Left wall of an electrics cabinet on a therapy cart, 300 a year.

The cabinet is 127 mm deep and 546 high. Datum: its front face and its bottom. The 2 mm front panel wraps over top and bottom, with outer radii of 30 mm above and 110 below; a 2 mm back panel closes it. Both are fixed to your part by M4 screws, 14 mm in from its outer face: at heights 200, 350 and 500 in front, and 30, 275 and 520 behind.

Above the top sits the push handle. Two M4 screws reach it from inside the cabinet, 55 and 95 mm behind the front and 9 mm in from the outer face. Pushing gives about 100 N.

Outside, two M4 screws, 81 mm behind the front at heights 84 and 436, hold a rail with a parked tool, 2 kg together. The wall needs an M4 earth stud. The cabinet is opened for service.

Three neighbours are screwed to faces at right angles to this wall, so I bend those faces out of the wall itself: one sheet of 2.5 mm 5052 aluminium, an alloy that bends well, with three 22 mm flanges at the front, at the back and under the handle. They also stiffen the panel against the rail's load.

The front flange stops short of the two large corner radii, where a straight bend cannot follow. Each bend ends in 2.5 mm wide reliefs that reach 7.5 mm in, past the 5 mm outer bend radius, so the sheet does not tear. The outline stays 0.3 mm clear of the wrapped front panel.

Front and back flanges have 5.4 mm holes for clinch nuts, since 2.5 mm of aluminium is too thin for M4 threads that are opened for service. The handle and rail screws pass through 4.5 mm holes. A 4 mm hole takes the earth stud. Near the top is a round grille of 37 small holes. The cut edges of the outline, and the grille's holes on the outside, are broken by 0.3 mm. The other holes stay sharp, since clinch nuts and stud grip badly in a chamfered hole.

CAD program (build123d, mm):

```python
"""Left side, seen from the cabinet's front. It is drawn where it stands on the cart: z is the height above the floor, and y runs to the back.
The cabinet's front face lies at y = 95, its bottom at z = 300, and this wall's outer face at x = -185."""

from collections import defaultdict
from functools import cache
from typing import NamedTuple
from build123d import *

EDGE = 0.3
CABINET_W, CABINET_FRONT, CABINET_BACK, CABINET_BOTTOM, CABINET_TOP = 372, 95, 222, 300, 846
TOP_R, BOTTOM_R, PANEL_T, SIDE_T, SIDE_FLANGE = 30, 110, 2, 2.5, 22
PANEL_SCREW_X, FRONT_SCREW_ZS, BACK_SCREW_ZS = 171, (500, 650, 800), (330, 575, 820)
HANDLE_BAR = 14
RAIL_H = 380
RAIL_Y = 161
RAIL_Z = 560
VENT_Z = 795
GRILLE_HOLE = 3
GRILLE_PITCH = 6
UP = (Align.CENTER, Align.CENTER, Align.MIN)
FLIP = Rot(180, 0, 0)
PITCH = {2.5: 0.45, 3: 0.5, 4: 0.7, 5: 0.8, 6: 1, 8: 1.25, 12: 1.5}  # M12 is a fine thread
CLEAR = {2.5: 2.9, 3: 3.4, 4: 4.5, 5: 5.5, 6: 6.6, 8: 9}
WORLD = Location()
ALONG_Y, AGAINST_Y = Rot(-90, 0, 0), Rot(90, 0, 0)


class Bore(NamedTuple):
    """A hole that enters against the z of its place. With thread (its depth), d is the thread's size."""
    at: Location
    d: float
    depth: float
    thread: float = 0
    sink: float = 0
    kind: str = "drill"  # or "flat" (a counterbore), or "ream"


def plain(places, d, depth, kind="drill"):
    return [Bore(at, d, depth, kind=kind) for at in places]


def lifted(places, h):
    return [at * Pos(0, 0, h) for at in places]


def within(frame, places):
    return [frame * at for at in places]


def bolt_circle(pcd, count, z, start=None):
    start = 180 / count if start is None else start
    return [Rot(0, 0, start + k * 360 / count) * Pos(pcd / 2, 0, z) for k in range(count)]


def grille(at, rings, depth):
    """A round field of small holes."""
    places = [WORLD, *(hole for k in range(1, rings + 1) for hole in bolt_circle(2 * k * GRILLE_PITCH, 6 * k, 0, 0))]
    return plain(within(at, places), GRILLE_HOLE, depth)


def turned(profile, at=WORLD):
    """A solid of revolution about z from (diameter, z) corners; a third number chamfers that corner, a negative one rounds it."""
    with BuildPart() as body:
        with BuildSketch(Plane.XZ) as half:
            Polygon(*[(d / 2, z) for d, z, *_ in profile], align=None)
            for d, z, *edge in profile:
                if edge:
                    corner = half.vertices().sort_by_distance((d / 2, z, 0))[0]
                    chamfer(corner, edge[0]) if edge[0] > 0 else fillet(corner, -edge[0])
        revolve(axis=Axis.Z)
    return body.part.solid().moved(at)


def drill(bores):
    """Cuts the holes from the part that is being built."""
    for kind in ("flat", "drill", "ream"):
        tools = []
        for b in (b for b in bores if b.kind == kind):
            core = round(b.d - PITCH[b.d], 2) if b.thread else b.d
            mouth = [(b.sink, 0.5), (b.sink, 0), (b.d, (b.d - b.sink) / 2)] if b.sink else [(b.d, 0.5)]
            run_out = [(b.d, -b.thread), (core, -b.thread), (core, -b.depth)] if 0 < b.thread < b.depth else [(b.d, -b.depth)]
            tools.append(turned([(0, 0.5), *mouth, *run_out, (0, -b.depth - (0 if kind == "flat" else 0.2 * core))], b.at))
        if tools:
            add(tools, mode=Mode.SUBTRACT)


def cut_edges(sheet, thickness):
    """The edges that the laser leaves on both faces of a sheet."""
    faces = defaultdict(list)
    for face in sheet.faces():
        for edge in face.edges():
            faces[edge].append(face)
    return [edge for edge, (a, b) in faces.items() if abs(edge.length - thickness) > 0.01 and a.normal_at(edge @ 0.5).dot(b.normal_at(edge @ 0.5)) < 0.5]


def facing_back(x, y, z):
    return Pos(x, y, z) * ALONG_Y


INSIDE_Y = CABINET_FRONT + PANEL_T
BACK_Y = CABINET_BACK - PANEL_T
SIDE_X = CABINET_W / 2 - 1
SIDE_FRONT_Z, SIDE_BACK_Z = (CABINET_BOTTOM + BOTTOM_R + 20, CABINET_TOP - TOP_R - 6), (CABINET_BOTTOM + 14, CABINET_TOP - 14)
FRONT_SCREWS = [Pos(side * PANEL_SCREW_X, CABINET_FRONT, z) * AGAINST_Y for side in (-1, 1) for z in FRONT_SCREW_ZS]
BACK_SCREWS = [facing_back(side * PANEL_SCREW_X, CABINET_BACK, z) for side in (-1, 1) for z in BACK_SCREW_ZS]
HANDLE_X = CABINET_W / 2 - HANDLE_BAR / 2 - 3
HANDLE_SCREWS = [Pos(side * HANDLE_X, y, CABINET_TOP - PANEL_T) * FLIP for side in (-1, 1) for y in (150, 190)]
SIDE_TOP_Y = (136, 202)  # the flange under the handle
EARTH_STUDS = {"Cabinet front": Pos(-140, 190, CABINET_TOP) * FLIP, "Back panel": Pos(-55, CABINET_BACK, 365) * AGAINST_Y,
               "Left side": Pos(-SIDE_X, 165, 440) * Rot(0, 90, 0), "Right side": Pos(SIDE_X, 165, 440) * Rot(0, -90, 0)}


def cabinet_outline(inset, back):
    """The cabinet from the side, in y and z."""
    front, low, high = CABINET_FRONT + inset, CABINET_BOTTOM + inset, CABINET_TOP - inset
    with BuildSketch() as outline:
        Polygon((front, low), (back, low), (back, high), (front, high), align=None)
        lower, upper = outline.vertices().group_by(Axis.X)[0].sort_by(Axis.Y)
        fillet(lower, BOTTOM_R - inset)
        fillet(outline.vertices().sort_by_distance(upper)[0], TOP_R - inset)
    return outline.sketch


def rail_screws(side):
    return [Pos(side * (SIDE_X - SIDE_T), RAIL_Y + 15, RAIL_Z + end * (RAIL_H / 2 - 14)) * Rot(0, -90 * side, 0) for end in (-1, 1)]


def side_holes(side):
    return plain(panel_screws(side, -PANEL_T), 5.4, SIDE_T) + plain([at * FLIP for at in HANDLE_SCREWS if at.position.X * side > 0], CLEAR[4], SIDE_T)


def panel_screws(side, lift):
    return [at for at in lifted(FRONT_SCREWS + BACK_SCREWS, lift) if at.position.X * side > 0]


@cache
def make_right_side():
    """A flat side with a flange bent in at the front, at the back and under the handle; each bend ends in two reliefs."""
    with BuildPart() as panel:
        with BuildSketch(Plane.YZ.offset(SIDE_X)):
            add(cabinet_outline(PANEL_T + 0.3, BACK_Y))
        extrude(amount=-SIDE_T)
        for y, z, along, (start, end) in ((INSIDE_Y, SIDE_FRONT_Z[0], (0, 0, 1), SIDE_FRONT_Z), (BACK_Y, SIDE_BACK_Z[1], (0, 0, -1), SIDE_BACK_Z),
                                          (SIDE_TOP_Y[0], CABINET_TOP - PANEL_T, (0, 1, 0), SIDE_TOP_Y)):
            edge, length = Plane((SIDE_X, y, z), x_dir=(1, 0, 0), z_dir=along), end - start
            with Locations(edge.location):
                Box(10, 4 * SIDE_T, length, align=UP, mode=Mode.SUBTRACT)
            with Locations(edge.offset(-SIDE_T).location, edge.offset(length).location):
                Box(10, 6 * SIDE_T, SIDE_T, align=UP, mode=Mode.SUBTRACT)
            with BuildSketch(edge) as flange:
                Polygon((0, 0), (0, 3 * SIDE_T), (-SIDE_T, 3 * SIDE_T), (-SIDE_T, SIDE_T), (-SIDE_FLANGE, SIDE_T), (-SIDE_FLANGE, 0), align=None)
                fillet(flange.vertices().sort_by_distance((0, 0, 0))[0], 2 * SIDE_T)
                fillet(flange.vertices().sort_by_distance((-SIDE_T, SIDE_T, 0))[0], SIDE_T)
            extrude(amount=length)
        chamfer(cut_edges(panel, SIDE_T), EDGE)
        drill(side_holes(1) + plain(rail_screws(1), CLEAR[4], SIDE_T) + plain([EARTH_STUDS["Right side"] * FLIP], 4, SIDE_T)
              + [hole._replace(sink=hole.d + 2 * EDGE) for hole in grille(Pos(SIDE_X, RAIL_Y, VENT_Z) * Rot(0, 90, 0), 3, SIDE_T)])
    return panel.part


@cache
def make_left_side():
    with BuildPart() as panel:
        mirror(make_right_side(), Plane.YZ)
    return panel.part


result = make_left_side()
```
